Technicians lift a 0.55 kg battery unit from its tray by hand, by a grip at its front; allow for 30 N straight up. Positions run back from the front edge of the unit's board.

The unit's underside is a flat plastic film that starts at 3 mm. Stiff bars lie above it at 3 to 6.5 mm and 34.7 to 38.7 mm; between them the film is unsupported. Less than 0.5 mm is free between film and tray floor. Ahead of the board there is 50 mm of room, 32 mm high. A heat sink 5 mm behind the edge draws its air from there. Fingers must find the grip without reaching under the unit. The die cutter needs webs of at least 3 mm. We build 40,000 units a year.

With less than 0.5 mm under the unit, the grip has to be a film. Flame-retardant polycarbonate, 0.4 mm thick and 18 mm wide, is die-cut flat and creased hot at two places.

The lap reaches back to 40 mm, past the second stiff bar, so both its ends are bonded where the film is backed. A lift bends the tab up round the front edge, and the bond works mostly in shear: 30 N over 37 x 18 mm is 0.05 MPa. At the front a 31 mm ramp rises at 48 degrees to a level, half-round grip 24 mm above the floor, where fingers can get under it.

Four slots, 4.5 mm wide, make the ramp easier to bend and let some air through to the heat sink. Webs of 3 mm remain between and beside them. Across the slots that leaves 9 x 0.4 = 3.6 mm2, and 30 N gives 8.3 MPa, which polycarbonate takes easily. The slots' round ends keep tears from starting.

The model, in FreeCAD:

```python
"""Pull tab. A lap that is bonded under the insulator, a slotted ramp, and a round grip.

x = 0 lies 2 mm behind the front edge of the unit's board, and x runs back.
"""

import math

import FreeCAD as App
import Part
from FreeCAD import Vector

TAB_T = 0.4
TAB_W, TAB_RAMP, TAB_ANGLE, TAB_BEND_R = 18, 31, 48, 1
TAB_LAP = 38  # it reaches under the frame's second bar
SLOT_W, TAB_WEB = 4.5, 3
SLOTS = [(1, 6), (9, 24.5)]  # from the root; the die needs a web of 3 between them

INNER_R, MID_R, OUTER_R = TAB_BEND_R, TAB_BEND_R + TAB_T / 2, TAB_BEND_R + TAB_T
sin_a, cos_a = math.sin(math.radians(TAB_ANGLE)), math.cos(math.radians(TAB_ANGLE))


def line(start, end):
    return Part.LineSegment(start, end).toShape()


def arc(start, middle, end):
    return Part.Arc(start, middle, end).toShape()


def root(radius, angle):
    """Point (x, z) on the bend between lap and ramp."""
    a = math.radians(angle)
    return Vector(-radius * math.sin(a), 0, OUTER_R - radius * math.cos(a))


ramp = root(MID_R, TAB_ANGLE)
fold_x = ramp.x - TAB_RAMP * cos_a - MID_R * sin_a
fold_z = ramp.z + TAB_RAMP * sin_a - MID_R * cos_a  # centre of the bend


def fold(radius, angle):
    """Point (x, z) on the bend between ramp and grip."""
    a = math.radians(angle)
    return Vector(fold_x + radius * math.sin(a), 0, fold_z + radius * math.cos(a))


def bend(point, radius, start, end):
    """Arc on one of the two bends, from one angle to another."""
    return arc(point(radius, start), point(radius, (start + end) / 2), point(radius, end))


profile = Part.Wire([
    line(Vector(TAB_LAP, 0, 0), root(OUTER_R, 0)),
    bend(root, OUTER_R, 0, TAB_ANGLE),
    line(root(OUTER_R, TAB_ANGLE), fold(INNER_R, TAB_ANGLE)),
    bend(fold, INNER_R, TAB_ANGLE, 0),
    line(fold(INNER_R, 0), fold(OUTER_R, 0)),
    bend(fold, OUTER_R, 0, TAB_ANGLE),
    line(fold(OUTER_R, TAB_ANGLE), root(INNER_R, TAB_ANGLE)),
    bend(root, INNER_R, TAB_ANGLE, 0),
    line(root(INNER_R, 0), Vector(TAB_LAP, 0, TAB_T)),
    line(Vector(TAB_LAP, 0, TAB_T), Vector(TAB_LAP, 0, 0)),
])
tab = Part.Face(profile).extrude(Vector(0, TAB_W, 0)).translated(Vector(0, -TAB_W / 2, 0))

grip_z = fold_z + INNER_R
left, right = Vector(fold_x, TAB_W / 2, grip_z), Vector(fold_x, -TAB_W / 2, grip_z)
tip = Vector(fold_x - TAB_W / 2, 0, grip_z)
grip = Part.Face(Part.Wire([arc(left, tip, right), line(right, left)]))
tab = tab.fuse(grip.extrude(Vector(0, 0, TAB_T)))


def slot(low, high, y):
    """Slot along x, from low to high, through z = 0."""
    r = SLOT_W / 2
    x1, x2, z = low + r, high - r, -TAB_T
    outline = Part.Wire([
        line(Vector(x1, y - r, z), Vector(x2, y - r, z)),
        arc(Vector(x2, y - r, z), Vector(high, y, z), Vector(x2, y + r, z)),
        line(Vector(x2, y + r, z), Vector(x1, y + r, z)),
        arc(Vector(x1, y + r, z), Vector(low, y, z), Vector(x1, y - r, z)),
    ])
    return Part.Face(outline).extrude(Vector(0, 0, 2 * TAB_T))


ramp_plane = App.Placement(
    ramp,
    App.Rotation(Vector(-cos_a, 0, sin_a), Vector(0, -1, 0), Vector(sin_a, 0, cos_a)),
)
for low, high in SLOTS:
    for side in (-1, 1):
        cutter = slot(low, high, side * (SLOT_W + TAB_WEB) / 2)
        cutter.Placement = ramp_plane
        tab = tab.cut(cutter)

result = tab.removeSplitter()
Part.show(result)
```
